A drone's leg is screwed to a thin plastic body from outside. This part lies inside, against the wall behind the leg, and gives the screws something to hold.

Requirements, from the middle of the leg's face, with x pointing outward along the slope:

- Four M4 screws come through the wall at x = ±24, y = ±17.
- The two at x = -24 end in this part. The two at x = +24 pass through it into two bars that stand on its back, and carry the arm's pull.
- A hard landing puts 95 N m on the joint and pulls on the screws at x = -24.
- The bars pull with up to 0.8 kN each in flight.
- Stay inside the leg flange's outline: 92 long, 60 wide at the middle, 22 wide at the ends.
- Weight counts. 400 a year.

Landing sets the thread. 95 N m over the 48 mm between the screw rows is about 2 kN, or 1 kN for each inner screw. A plate of 6061 aluminium, 4.76 mm thick, gives M4 more than a full diameter of thread and needs no nuts in a place that can't be reached once the body is closed.

So the two holes at x = -24 are tapped through, and the two at x = +24 are 4.5 mm clearance holes for the screws that go on into the bars.

The outline is 58 x 44 mm, which leaves 2.75 mm outside each clearance hole. The middle carries little, so a 42 x 30 mm slot takes out about 14 g, some 40% of the plate. At least 7 mm of metal stays between slot and holes.

The plate is flat, so it is laser-cut; the holes are then drilled and tapped in a jig. Glue holds it to the wall until the screws are in.

The part in OpenSCAD (millimetres):

```openscad
// Hip plate.

$fn = 96;

PLATE = 4.76;
CLEAR = 4.5;  // clearance holes
TAP = 4;
LEG_SCREW = [24, 17];
HIP_PLATE = [58, 44, 34];  // long, wide, hole
CORNER = 5;

module both(x, y) {
    for (side = [1, -1])
        translate([x, side * y])
            children();
}

module rectangle_rounded(size, r) {
    offset(r)
        square([size[0] - 2 * r, size[1] - 2 * r], center = true);
}

module slot_overall(length, width) {
    hull()
        for (side = [1, -1])
            translate([side * (length - width) / 2, 0])
                circle(d = width);
}

linear_extrude(PLATE)
    difference() {
        rectangle_rounded([HIP_PLATE[0], HIP_PLATE[1]], CORNER);
        slot_overall(HIP_PLATE[2] + 8, HIP_PLATE[2] - 4);
        both(LEG_SCREW[0], LEG_SCREW[1])
            circle(d = CLEAR);
        both(-LEG_SCREW[0], LEG_SCREW[1])
            circle(d = TAP);
    }
```
